The right tail fin of a drone hides a servo behind an opening in its outer face. Design the piece that closes the opening and clamps the servo. Datum: the servo's output axis in the plane of its arm; u outboard along the fin, v aft, w outwards from the fin's middle plane.

- Opening: u 2.5 to 34.5, v -31 to 15. The arm swings just inboard of it.
- Fin surface, to be matched flush: w = 12.8 at v = -26.5, falling in a smooth curve to 10.9 at v = 10.5.
- Servo: u 3.5 to 33.5, v -23 to 7, w up to 5.
- Servo lugs: outer faces at w = 0.75, 1.5 mm thick, holes at u = 20, v = -26.5 and 10.5. The fin has screw bosses right behind them.
- Screws: 2.2 x 9.5 mm tapping, heads 4.2 mm.
- Load: 0.55 N m of servo stall torque about the output axis.
- Outdoors, -15 to +35 °C; 120 a year.

One pair of screws can do both jobs if the cover presses on the servo's lugs. Two 6.6 mm posts therefore run from the cover down to the lug faces. Stall torque over the 37 mm between lugs is 0.55 / 0.037 = 15 N at each, which the posts and screws take with ease.

The heads sit deep in the posts, at w = 3, in 4.6 mm bores. From there a 9.5 mm screw passes 2.25 mm of cover and the 1.5 mm lug, and keeps 5.75 mm for the fin. Nothing stands out in the airflow.

The skin is 1.2 mm thick and follows the fin's curve, which powder-printed PA12 gives directly; it is painted. The edge gap is 0.3 mm on three sides, and 0.8 mm beside the swinging arm.

The part in CadQuery (millimetres):

```python
"""Right servo cover. From the brief's datum, x = -77 - u, y = 1259 + v and z = -w."""

import math
import cadquery as cq

EDGE = 0.8  # half the thickness of a trailing edge
SERVO = (10, 30, 30)
SERVO_FACE = 3.5
LUG_T = 1.5
SERVO_LUGS, SERVO_LUG_Z = (-26.5, 10.5), -20
FIN_ROOT, FIN_TIP, FIN_THICK = 93, 380, 0.1
FIN_LEAD, FIN_TRAIL = (1114, 1174), (1382, 1349)  # at root and tip
FIN_LINK_X = 77
FIN_SERVO_Y = 1259


def curve(points):
    return cq.Edge.makeSpline(points, parameters=list(range(len(points))))


def loop(*runs):
    """A closed wire: a curve through each run of points, and straight lines between the runs."""
    edges = []
    for run, following in zip(runs, runs[1:] + runs[:1]):
        edges.append(curve(run))
        if (run[-1] - following[0]).Length > 1e-6:
            edges.append(cq.Edge.makeLine(run[-1], following[0]))
    return cq.Wire.assembleEdges(edges)


def steps(first, last, count):
    return [first + (last - first) * k / count for k in range(count + 1)]


def foil(u, lead, chord, side):
    """(y, z) on the upper (1) or lower (-1) face of a four-digit section, at the share u of its chord."""
    half = 5 * FIN_THICK * (0.2969 * math.sqrt(u) - 0.126 * u - 0.3516 * u ** 2 + 0.2843 * u ** 3 - 0.1036 * u ** 4)
    return cq.Vector(lead + u * chord, side * (chord * half + EDGE * u))


def foil_run(x, lead, chord, side, inset=0.0, share=(0, 1)):
    """Points along one face at span x, from nose to tail."""
    run = []
    for root in steps(math.sqrt(share[0]), math.sqrt(share[1]), 14):
        here = foil(root ** 2, lead, chord, side)
        along = (foil((root + 1e-6) ** 2, lead, chord, side) - here).normalized()
        run.append(cq.Vector(x, here.x + side * along.y * inset, here.y - side * along.x * inset))
    return run


def foil_loop(x, lead, chord, inset=0.0, share=(0, 1)):
    upper, lower = (foil_run(x, lead, chord, side, inset, share) for side in (1, -1))
    if share[0] == 0:
        upper[0] = lower[0] = cq.Vector(x, lead + inset, 0)
    return loop(upper, lower[::-1])


def fin_section(x):
    """The fin's leading edge and chord."""
    share = (x - FIN_ROOT) / (FIN_TIP - FIN_ROOT)
    lead = FIN_LEAD[0] + (FIN_LEAD[1] - FIN_LEAD[0]) * share
    trail = FIN_TRAIL[0] + (FIN_TRAIL[1] - FIN_TRAIL[0]) * share
    return lead, trail - lead


def fin_body(stations, inset=0.0, share=(0, 1)):
    return cq.Solid.makeLoft([foil_loop(x, *fin_section(x), inset, share) for x in stations])


COVER = (FIN_LINK_X + 2.5, FIN_LINK_X + SERVO_FACE + SERVO[2] + 1, FIN_SERVO_Y + SERVO_LUGS[0] - 4.5, FIN_SERVO_Y + SERVO_LUGS[1] + 4.5)
FIN_SERVO_SCREWS = [(FIN_LINK_X - SERVO_LUG_Z, FIN_SERVO_Y + y) for y in SERVO_LUGS]


def barrels(z0, z1, d):
    """Upright cylinders at the two screws, between these heights."""
    return cq.Workplane("XY", origin=(0, 0, z0)).pushPoints(FIN_SERVO_SCREWS).circle(d / 2).extrude(z1 - z0)


def make_left_servo_cover():
    """Lies flush in the fin's outer face; its two screws hold the servo too."""
    x0, x1, y0, y1 = COVER
    return (
        cq.Workplane("XY", origin=(x0 + 0.8, y0 + 0.3, -20))
        .box(x1 - x0 - 1.1, y1 - y0 - 0.6, 14, centered=False)
        .cut(fin_body((60, 130), 1.2, (0.012, 0.9)))
        .union(barrels(-19, -LUG_T / 2, 6.6))
        .cut(barrels(-21, -3, 4.6))
        .cut(barrels(-4, 0, 2.4))
        .intersect(fin_body((60, 130)))
    )


part = make_left_servo_cover()

result = part.mirror("YZ")
```
